- Closes the top of a robot's hull, between two side walls 424 mm apart and two lips 636 mm apart. All are 3 mm 5052 aluminium, and the joint must be permanent and watertight.
- Datum: middle of the top, x across, y along.
- Through it go, lying flat, a 304 × 200 mm plate, a 304 × 160 mm tray and a 250 × 180 mm battery. Screws at x ±140, y ±146 and ±202 are driven from above.
- A removable lid, 374 × 474 mm, seals on it with 16 M5 screws: x ±57 and ±171 at y ±226; y ±44 and ±132 at x ±176.
- A cable frame at (144, 278) needs a 65 × 36 mm hole and four M5 threads at 83 × 32 mm.
- The lid's seal pulls each of its screws with about 100 N.
- Outdoors, in rain; 20 a year.

The part is a flat frame, 424 × 636 mm, laser-cut from 3 mm 5052. With the same alloy and thickness as its neighbours it welds to them evenly, and it is powder-coated with the hull.

The opening is 330 × 430 mm. It passes the 304 mm plate with 13 mm on each side, and its ends lie 13 mm beyond the last screws, so a key reaches them straight down. Its corners have a 12 mm radius.

That leaves a 22 mm land under the lid's edge, with the screws along its middle. A thread cut in 3 mm sheet would have under four turns at M5, so all 20 screw places are 6.4 mm holes for self-clinching nuts. The cable hole is cut in the wider strip at the end, clear of the lid.

CAD program (OpenSCAD, mm):

```openscad
// Hull top.

$fn = 96;

CLINCH_HOLE = 6.4; // M5
WALL = 3;
SIDE_X = 215;
INNER_X = SIDE_X - WALL;
LIP_Y = 318; // seam between the hull's lip and this part
WINDOW_R = 12;
HATCH = [330, 430];
LID_MARGIN = 22;
LID_SCREW_PITCH = [114, 88];
LID_ROW = [-1.5, -0.5, 0.5, 1.5];
LID_SCREWS = concat(
    [for (s = [-1, 1], k = LID_ROW) [k * LID_SCREW_PITCH[0], s * (HATCH[1] + LID_MARGIN) / 2]],
    [for (s = [-1, 1], k = LID_ROW) [s * (HATCH[0] + LID_MARGIN) / 2, k * LID_SCREW_PITCH[1]]]
);
ENTRY_AT = [144, 278];
ENTRY_HOLE = [65, 36]; // every plug passes this hole
ENTRY_SCREW_PITCH = [83, 32];

// The four corners of a rectangle about the origin.
function grid(pitch) = [for (s = [-1, 1], t = [-1, 1]) [s * pitch[0] / 2, t * pitch[1] / 2]];

function about(at, points) = [for (p = points) at + p];

ENTRY_SCREWS = about(ENTRY_AT, grid(ENTRY_SCREW_PITCH));

// Round holes, to be taken from a sketch.
module holes(d, points) {
    for (p = points)
        translate(p) circle(d = d);
}

module rounded_rectangle(size, r) {
    offset(r = r) square([size[0] - 2 * r, size[1] - 2 * r], center = true);
}

linear_extrude(height = WALL)
    difference() {
        square([2 * INNER_X, 2 * LIP_Y], center = true);
        rounded_rectangle(HATCH, WINDOW_R);
        translate(ENTRY_AT) rounded_rectangle(ENTRY_HOLE, 3);
        holes(CLINCH_HOLE, concat(LID_SCREWS, ENTRY_SCREWS));
    }
```
